The left armhole of a toy dog's dress, 36 mm across, needs a plush trim that hides its raw edge while the leg, in a 28 mm knitted sleeve, swings through it. In heights along the armhole's axis, from a plane square to it, the chest meets the trim at 0.3, 3.8, 7, 10, 13.2, 13.6, 13.2, 13.6, 16.2, 16.6, 11.2 and 3.5 mm, every 30° from the rear by way of the dog's inner side. The plush is 1.5 mm thick, the trim should show at least 6 mm everywhere, and 100,000 are needed a year.

The trim is a ring with an uneven upper edge, and a strip of plush can be die-cut with that edge already in it. The ring is drawn as sewn, with its upper edge on the stitch line, so the strip is cut 5 mm beyond that edge, measured square to it, for the seam to the armhole. Without this allowance, the seam would leave only 1.3 mm of the trim showing at the rear. Rolled up, it is 36 mm across outside and 33 mm inside, which leaves 2.5 mm round the sleeve; the soft cloth gives way when the leg swings further.

The upper edge follows the chest's heights in a smooth curve, so it can be stitched to the armhole without puckers. The lower edge is level over most of the ring. At the rear the chest comes down to 0.3 mm, and a level edge would leave no cloth there. So the lower edge drops to -6 mm at that point, which keeps at least 6.3 mm of the trim showing.

The ends meet at the rear, where they show least. They are butted and closed with a flatlock seam, because a lapped seam would make a lump against the leg.

The part in build123d (millimetres):

```python
"""Cuff, drawn as sewn: the 5 mm seam allowance beyond its upper edge is left out."""

import math
from build123d import *

PLUSH = 1.5
RING_TURN = 359  # a strip's ends are butted to a ring with a flatlock seam, which takes no allowance
CUFF_D = 36
CUFF_EDGES = [(-6, 0.3), (-5, 3.8), (-2, 7), (0, 10), (0, 13.2), (0, 13.6), (0, 13.2), (0, 13.6), (0, 16.2), (0, 16.6), (-1, 11.2), (-5, 3.5)]  # lower and upper, evenly round from the seam; the upper lies on the chest


def cuff_edges(turn):
    """Heights of the cuff's lower and upper edge, turn degrees round from its seam."""
    k, t = divmod(turn * len(CUFF_EDGES) / 360, 1)
    near = [CUFF_EDGES[(int(k) + step) % len(CUFF_EDGES)] for step in (-1, 0, 1, 2)]
    return [b + t * (c - a + t * (2 * a - 5 * b + 4 * c - d + t * (3 * (b - c) + d - a))) / 2 for a, b, c, d in zip(*near)]


def at_angle(radius, degrees, about=(0, 0)):
    return about[0] + radius * math.cos(math.radians(degrees)), about[1] + radius * math.sin(math.radians(degrees))


side = 1

turns = [180 + RING_TURN * (k / 48 - 0.5) for k in range(49)]
edges = [Edge.make_spline([(*at_angle(CUFF_D / 2, side * turn), cuff_edges(turn)[upper]) for turn in turns], parameters=turns) for upper in (0, 1)]
outside = Face.make_surface_from_curves(*edges[::side])
with BuildPart() as cuff:
    thicken(outside, -PLUSH)

result = cuff.part
```
